The belly of a small toy drone has an opening for its battery, and the owner opens it at every charge. Please design the door. Datum: middle of the cell, outer face of the belly.

The opening is 26 mm wide from y −21.6 to 29.4, then 10.4 mm wide to y 35.4. The belly wall is 0.75 mm thick at the front edge, and a ledge round the sides and rear lies 0.95 mm in. An M2 thread waits at (0, 32.2), 1.4 mm in; a nylon washer on the screw, 4 mm across and 0.5 mm thick, fits in front of it and keeps the screw in the door.

The cell, 20 mm wide and 38 mm long, starts 2.3 mm in; foam fills the space below it. The bay's side walls stand 11.9 mm from the middle at the ledge and 11.4 mm at 4 mm in. A connector, 6.2 mm long in y, lies behind the cell at y 24 and also starts 2.3 mm in; its leads run out to both sides, 3.6 mm in.

In a 1 m fall the 11 g cell pushes outward with about 11 N. Toy rules require a tool to open it. 100,000 a year, from moulds without slides.

The door carries 11 N over a 54 mm span and has only 0.95 mm of depth at its edges. I make it in ABS, which is stiffer than polypropylene, as an injection moulded plate of 0.9 mm with ribs.

Two long ribs stand 10.7 mm from the middle, in the space between cell and bay wall. They rise 3.2 mm beside the cell and 2.2 mm behind it, and they also keep the cell from sliding sideways. A cross rib joins them at the rear.

At the front, two tabs 3.5 mm wide reach 1.8 mm past the edge and hook over the belly wall, so a single screw is enough. It passes through a 2.4 mm hole in the ear at the rear. The outline leaves 0.2 mm to the opening all round. All ribs and tabs stand on the inner face and draw straight out of the mould.

CAD program (CadQuery, mm):

```python
"""Battery door. Two tabs hook over the belly, and a captive screw holds the ear. Its ribs lie beside the cell. The belly's outer face is at z = 7.3, and z runs inward."""

import math
import cadquery as cq

TRIM_WALL = 0.9
BELLY = 7.3  # flat underside
DOOR_W = 25.6
DOOR_T = TRIM_WALL
DOOR_Y = (-21.4, 29.2)
DOOR_TOP = BELLY + DOOR_T
EAR_W, EAR_END, DOOR_SCREW_Y = 10, 35.2, 32.2
DOOR_SCREW_D = 2
STIFFENER_X, STIFFENER_H = 10.7, (3.2, 2.2)  # ribs along the door: beside the cell, and behind it
TAB_X, TAB_W, TAB_L = 8, 3.5, 1.8
CELL = (20, 38, 8.5)


def door_plan(grow):
    """The door's outline, with the ear for its screw."""
    front, rear = DOOR_Y
    right = [(DOOR_W / 2 + grow, front - grow), (DOOR_W / 2 + grow, rear + grow), (EAR_W / 2 + grow, rear + grow), (EAR_W / 2 + grow, EAR_END + grow)]
    points = right + [(-x, y) for x, y in right[::-1]]
    ear_root = cq.selectors.BoxSelector((-EAR_W, rear - 1, -1), (EAR_W, rear + 1, 1))
    return (
        cq.Sketch()
        .polygon([*points, points[0]])
        .vertices(">Y")
        .fillet(3 + grow)
        .reset()
        .vertices(">X or <X")
        .fillet(1.2 + grow)
        .reset()
        .vertices(ear_root)
        .fillet(1.2 - grow)
        .reset()
    )


(front, rear), (high, low), end = DOOR_Y, STIFFENER_H, CELL[1] / 2
top = cq.Workplane("XY", origin=(0, 0, DOOR_TOP))

stiffener = (
    cq.Workplane("YZ")
    .polyline([(y, DOOR_TOP + h) for y, h in ((-end, 0), (rear - 0.4, 0), (rear - 0.5, low), (end + 2, low), (end - 4, high), (5 - end, high), (0.2 - end, 1.5))])
    .close()
    .extrude(1, both=True)
    .intersect(cq.Workplane("XY", origin=(0, 0, DOOR_TOP)).rect(DOOR_T + 0.1, 80).extrude(high, taper=0.6))
)
cross_rib = (
    cq.Workplane("XY", origin=(0, rear - 1.1, DOOR_TOP))
    .rect(2 * STIFFENER_X, DOOR_T + 0.1)
    .extrude(low - 0.1, taper=0.6)
)
tab = (
    cq.Workplane("XY", origin=(0, front + 0.8 - TAB_L / 2, DOOR_TOP))
    .rect(TAB_W, TAB_L + 1.6)
    .extrude(DOOR_T + 0.05, taper=5)
)
# The screw hole widens toward the outer face
screw_r = DOOR_SCREW_D / 2 + 0.2
screw_hole = cq.Solid.makeCone(
    screw_r + DOOR_T * math.tan(math.radians(1)), screw_r, DOOR_T, cq.Vector(0, DOOR_SCREW_Y, BELLY), cq.Vector(0, 0, 1)
)

door = (
    cq.Workplane("XY", origin=(0, 0, BELLY))
    .placeSketch(door_plan(-0.03), door_plan(0).moved(cq.Location(cq.Vector(0, 0, DOOR_T))))
    .loft()
)
for side in (-1, 1):
    door = door.union(stiffener.translate((side * STIFFENER_X, 0, 0)))
door = door.union(cross_rib)
for side in (-1, 1):
    door = door.union(tab.translate((side * TAB_X, 0, 0)))
door = door.cut(cq.Workplane(obj=screw_hole))

result = door
```
